This piece hangs a laser cutting head on a lifting slider. Datum: slider's middle, mounting plane; x up, z forward.

- Slider: two arms, 14 wide, at y ±38, with M5 threads at x −55 and 35 and 6 mm dowels at x 0.
- Head: 50 square and 3.8 kg. Its back is at z 52, with M5 threads, 11 deep, at x −8 and 22, y ±17. It must hang upright.
- A switch flag bolts to a face at y 73: M4 at x ±8, z 5.
- The column's cover passes behind this piece; a cable tie round it comes to 1.5 behind the mounting plane.
- Loads: 5 m/s² sideways; 150 N upward if the nozzle hits something.

Forty are needed each year.

The head has to stand 52 mm off the slider and hang straight, so I machine plate and stand-off from one block of 6061. A bolted stack would add joints between slider and nozzle.

The plate is 130 by 121 by 10 mm, flat at the back to pass the cover and its cable tie. It runs on to y 73 on one side only, where the flag sits.

The boss is as wide as the head. Beside it a fence, 5 mm thick, stands 6 mm proud. The head's flank bears on it, so it is upright before any screw is tight.

The head's screws enter from behind. Deep counterbores leave 16 mm under their heads, so an M5 x 25 reaches 9 mm into the head. It is anodised black.

CAD program (CadQuery, mm):

```python
"""Head mount."""

import cadquery as cq

SWITCH = (30, 18, 8)
COLUMN_W = 126
LIFT_GUIDE_Y = 38
SLIDER_LENGTH = 130
WING_TOP = 63
WING_SCREWS = (-55, 35)
FLAG_SCREWS = 16
MOUNT_T, MOUNT_NEAR, MOUNT_TOP, BOSS_FROM, BOSS_TO = 10, -48, 115, -22, 36
FENCE_T, FENCE_H = 5, 6  # the head's side bears on it, which sets the head upright
MOUNT_FAR = COLUMN_W / 2 + SWITCH[2] + 2
HEAD_SCREWS = [(x, y) for x in (-8, 22) for y in (-17, 17)]
HEAD_W = 50
COARSE = {3: 0.5, 4: 0.7, 5: 0.8, 6: 1, 12: 1.75}
CLEARANCE = {3: 3.4, 4: 4.5, 5: 5.5, 6: 6.6, 12: 14}
COUNTERBORE = {3: 6.5, 4: 8, 5: 9.5, 6: 11, 12: 20}
LEAD_IN = 0.5
DOWEL_FREE = 6.02


def slab(x0, x1, y0, y1, z0, z1):
    return cq.Workplane("XY", origin=(x0, y0, z0)).box(x1 - x0, y1 - y0, z1 - z0, centered=False)


def tapped(plane, d, points, depth):
    """A blind thread's core runs three pitches on."""
    pitch = COARSE[d]
    thread = plane.pushPoints(points).circle(d / 2).extrude(depth)
    core = plane.pushPoints(points).circle((d - pitch) / 2).extrude(depth + 3 * pitch)
    return thread.union(core)


MOUNT_HEIGHT = MOUNT_TOP - WING_TOP

part = (
    slab(-SLIDER_LENGTH / 2, SLIDER_LENGTH / 2, MOUNT_NEAR, MOUNT_FAR, 0, MOUNT_T)
    .edges("|Z")
    .fillet(4)
    .union(slab(BOSS_FROM, BOSS_TO, -HEAD_W / 2, HEAD_W / 2, MOUNT_T, MOUNT_HEIGHT))
    .union(slab(BOSS_FROM, BOSS_TO, HEAD_W / 2, HEAD_W / 2 + FENCE_T, MOUNT_T, MOUNT_HEIGHT + FENCE_H))
)

# screws, dowels and head screws, all from below
part = (
    part.faces("<Z")
    .workplane(origin=(0, 0, 0))
    .pushPoints([(x, y) for x in WING_SCREWS for y in (-LIFT_GUIDE_Y, LIFT_GUIDE_Y)])
    .hole(CLEARANCE[5])
    .pushPoints([(0, y) for y in (-LIFT_GUIDE_Y, LIFT_GUIDE_Y)])
    .cskHole(DOWEL_FREE, DOWEL_FREE + 2 * LEAD_IN, 90)
    .pushPoints(HEAD_SCREWS)
    .cboreHole(CLEARANCE[5], COUNTERBORE[5], MOUNT_HEIGHT - 16)
)

# flag
far_side = cq.Workplane("XZ", origin=(0, MOUNT_FAR, 0))
flag_points = [(x, MOUNT_T / 2) for x in (-FLAG_SCREWS / 2, FLAG_SCREWS / 2)]
result = part.cut(tapped(far_side, 4, flag_points, 8))
```
